Four motor leads, each 2.4 mm thick and standing on a 5 mm square, rise from a cast aluminium bracket into a cast connector box screwed on top. One part has to seal that joint to IP65 against coolant and oil, and keep the leads from chafing on either casting. Taking the bracket's top face as zero, it has a round recess 32.4 mm across and 1.2 mm deep, with a 26 mm well below; the box's flat foot closes onto the face, and the nearest wall inside the box is 6.8 mm from the middle of the leads. Crimped pins 3.6 mm thick are already on the leads and must pass through first. Yearly need: 6,000.

Sealing and chafing call for the same soft material, so a single moulding in oil-resistant NBR does both.

Its flange is 32 mm across and 1.5 mm thick in a recess of 1.2 mm. The box therefore squeezes it by 0.3 mm, a fifth, and then stands metal on metal, which also keeps the earth path between the castings.

The outer corners of the four leads lie 4.7 mm from the middle, so the bore is 10 mm. The pins go through one after another. A funnel, 13 mm wide at its mouth, guides them from below and hangs 2 mm into the well. Above the flange a boss 13 mm across rises 6 mm into the box and keeps the leads off the edge of its foot. Its radius of 6.5 mm just clears the nearest wall. The boss narrows slightly upward, so it leaves the mould and enters the box easily.

CAD program (FreeCAD, mm):

```python
"""Lead bush. Its flange seals the foot of the power box, and its boss keeps the four leads off the castings; their pins find the way up through its funnel.
Z points up from the flange's underside, which lies on the floor of the recess, 1.2 below the bracket's top face."""

import math

import FreeCAD as App
import Part
from FreeCAD import Vector

GASKET_T = 1.5
POWER_GASKET_D = 32
BUSH_D, BUSH_BORE, BUSH_FUNNEL, BUSH_DOWN, BUSH_UP = 13, 10, 1.5, 2, 6


def section(points):
    """Half a section, as (radius, z), to revolve about Z. A third number rounds the corner."""
    places = [Vector(p[0], 0, p[1]) for p in points]
    corners = []
    for i, point in enumerate(points):
        corner = places[i]
        if len(point) == 2:
            corners.append([corner])
            continue
        radius = point[2]
        before = (places[i - 1] - corner).normalize()
        after = (places[(i + 1) % len(places)] - corner).normalize()
        half = before.getAngle(after) / 2
        setback = radius / math.tan(half)
        middle = (before + after).normalize() * (radius / math.sin(half) - radius)
        corners.append([corner + before * setback, corner + middle, corner + after * setback])

    edges = []
    for corner, following in zip(corners, corners[1:] + corners[:1]):
        if len(corner) == 3:
            edges.append(Part.Arc(*corner).toShape())
        edges.append(Part.LineSegment(corner[-1], following[0]).toShape())
    return Part.Face(Part.Wire(edges))


boss, bore, rim, end = BUSH_D / 2, BUSH_BORE / 2, POWER_GASKET_D / 2, GASKET_T + BUSH_UP
bush = section([(bore + BUSH_FUNNEL, -BUSH_DOWN), (boss + BUSH_FUNNEL - 0.1, -BUSH_DOWN, 0.5), (boss + BUSH_FUNNEL, 0, 0.5), (rim, 0), (rim, GASKET_T),
                (boss, GASKET_T, 0.5), (boss - 0.2, end, 0.5), (bore, end), (bore, 0, 2)]).revolve(Vector(0, 0, 0), Vector(0, 0, 1), 360)

result = bush
Part.show(result)
```
